At each end of its swing, a manipulator's elbow has to land on a rubber-like buffer. We need the lug that hits it. It is welded on a turning plate, on an ear 70 mm wide that reaches 307 mm from the elbow's axis.

Heights are from that plate. The buffers are 50 mm in diameter, centred at 265 mm radius and 146 mm height, and are met by either side of the lug. They are placed for a lug 25 mm thick. Each stops 75 J within 24 mm. A fixed brake disc of 194 mm radius lies at 121 to 126 mm height, and a fixed plate closes the space above at 171 mm. Yearly need: 30.

If the buffer's force rises evenly, 75 J in 24 mm ends at 2 × 75 / 0.024 = 6.3 kN. It acts sideways, 146 mm above the weld, so the lug is a short cantilever bent across its thickness.

The foot is 110 mm long, from 185 to 295 mm radius. With the 25 mm thickness its stress is about 80 MPa. Half that thickness would give about 320 MPa, too near the yield of S355 for a part that is struck every day.

The inner edge slopes outwards and reaches 238 mm radius at the disc's height. That leaves 44 mm to the brake disc and still backs the buffer's whole width, 240 to 290 mm. The top stops at 166 mm, 5 mm under the fixed plate.

One flat laser-cut piece serves both directions. It is welded to the ear and painted with it.

CAD program (CadQuery, mm):

```python
"""Elbow striker, drawn lying flat: x is the radius from the elbow's axis, y the height above the turning plate, z the thickness."""

import cadquery as cq

STRIKER_T = 25
STRIKER = [(185, 0), (295, 0), (295, 166), (238, 166), (238, 110), (185, 20)]

plate = (
    cq.Workplane("XY")
    .polyline(STRIKER)
    .close()
    .extrude(STRIKER_T)
    .edges("|Z and >Y")
    .fillet(5)
    .edges(cq.selectors.NearestToPointSelector((238, 110, STRIKER_T / 2)))
    .fillet(60)
    .edges(cq.selectors.NearestToPointSelector((185, 20, STRIKER_T / 2)))
    .fillet(10)
)

result = plate
```
